A drone's battery plugs downward into a power socket that stands in spray. Something has to keep water from running along the two contact blades whenever the battery is in.

- The socket's top is flat, 50 x 26 mm with 2 mm corners, but for the two blade slots, which flare to mouths of 5.5 x 15.5 mm.
- Two blades, each 2 x 12 mm, enter it 12 mm to either side of the centre, their long sides across the 50 mm length.
- With the battery home, the flat underside of its plug is 3.7 mm above the socket and covers it fully. The latch lets the battery rise by 0.8 mm, to a gap of 4.5 mm.
- The battery is changed several times a day, and the seal must stay on the socket.
- The blades must not rub on it.
- 1,000 pieces a year.

Both faces are flat and 3.7 mm apart, so a flat pad is enough. I cut it from 5 mm closed-cell foam with adhesive on one side. Closed, it is squeezed by 1.3 mm, about a quarter, and it soaks up hardly any water. With the battery risen against its latch, 0.5 mm of squeeze is left, a tenth. A used pad that has settled to 4.5 mm no longer presses there and must be replaced.

The outline is that of the socket's top, 50 x 26 mm with 2 mm corners, which makes it easy to place by eye. Each blade gets a window of its own, 8 x 15 mm. That leaves 3 mm beside the blade and 1.5 mm at its ends, enough for a pad stuck on slightly askew. The pad overhangs the slot's flared mouth by 0.2 mm at each end, which does no harm, as the blade stays clear of it. Between the windows stands a 16 mm web, so water that gets to one pole doesn't bridge to the other. The narrowest border is 5.5 mm.

A steel-rule die cuts outline and windows in one stroke and costs little to make.

The model, in CadQuery:

```python
"""Socket seal."""

import cadquery as cq

SIDES = (1, -1)
POWER_BODY = (50, 26, 36)
POWER_BLADES = [(s * 12, 0) for s in SIDES]
POWER_SEAL_T = 5
POWER_SEAL_R = 2
POWER_WINDOW = (8, 15)

result = (
    cq.Workplane("XY")
    .rect(*POWER_BODY[:2])
    .pushPoints(POWER_BLADES)
    .rect(*POWER_WINDOW)
    .extrude(POWER_SEAL_T)
    .edges("|Z")
    .fillet(POWER_SEAL_R)
)
```
